- Closes the oil-filled gear room on the side of a robot's wrist; 150 a year.
- The room's face is flat and oval: radius 100 about the datum and radius 80 about a point 180 mm along x, joined by tangents.
- Twelve M6 threads, 15 deep, at x / z: −80 / ±34, −42 / ±76, 28 / ±84, 98 / ±76, 168 / ±68, 236 / ±37.
- Gears turn 2 mm behind the face, so nothing may project inward.
- Carries no drive load. It meets splashing oil inside, and scale, water and knocks outside.
- The wrist passes close to workpieces: no screw head may stand proud.

A flat plate does this job. At 150 a year I mill it from aluminium tooling plate, which arrives flat enough to seal with liquid sealant and needs no casting.

The outline follows the housing's face, so the joint has no ledge to collect scale. The inside stays plain because the gears leave only 2 mm.

The thickness is 14 mm. That leaves room to sink the screws: each 6.6 mm hole opens to 17.6 mm at 90°, which puts a 13.6 mm countersunk head 2 mm under the surface. There is still 8.5 mm of full-diameter hole beneath the cone. A 3 mm chamfer runs round the outer edge, where a sharp corner would be dented first.

The part in CadQuery (millimetres):

```python
"""Gear cover. x and z are the brief's; the origin lies 206 mm inward of the room's face, so the cover's inside is at y = -206 and its outside at y = -220."""

import math
import cadquery as cq

CLEARANCE = {4: 4.5, 6: 6.6, 8: 9, 10: 11, 12: 13.5, 16: 17.5, 20: 22}
CHEEK_Y = (-206, -128)
CHEEK_R = (100, 80)
COVER_THICK = 14
COVER_CHAMFER = 3
MODULE = 3
SPUR_TEETH = 30
TRAIN_STEP = MODULE * SPUR_TEETH


def cos(degrees):
    return math.cos(math.radians(degrees))


def sin(degrees):
    return math.sin(math.radians(degrees))


CHEEK_LEAN = math.degrees(math.acos((CHEEK_R[0] - CHEEK_R[1]) / (2 * TRAIN_STEP)))


def cheek_face(inset, y):
    """The oval round the spur train."""
    (r0, r1), span, lean = [r - inset for r in CHEEK_R], 2 * TRAIN_STEP, CHEEK_LEAN
    return (
        cq.Workplane("XZ", origin=(0, y, 0))
        .moveTo(r0 * cos(lean), r0 * sin(lean))
        .threePointArc((-r0, 0), (r0 * cos(lean), -r0 * sin(lean)))
        .lineTo(span + r1 * cos(lean), -r1 * sin(lean))
        .threePointArc((span + r1, 0), (span + r1 * cos(lean), r1 * sin(lean)))
        .close()
    )


COVER_SCREWS = [(x, side * z) for x, z in ((-80, 34), (-42, 76), (28, 84), (98, 76), (168, 68), (236, 37)) for side in (1, -1)]
COUNTERSINK, COVER_DIMPLE = 13.6, 2  # for M6; the cover's screws lie this far under its face

cover = (
    cheek_face(0, CHEEK_Y[0])
    .extrude(COVER_THICK)
    .faces("<Y")
    .edges()
    .chamfer(COVER_CHAMFER)
    .copyWorkplane(cq.Workplane("XZ", origin=(0, CHEEK_Y[0] - COVER_THICK, 0)))
    .pushPoints(COVER_SCREWS)
    .cskHole(CLEARANCE[6], COUNTERSINK + 2 * COVER_DIMPLE, 90)
)

result = cover
```
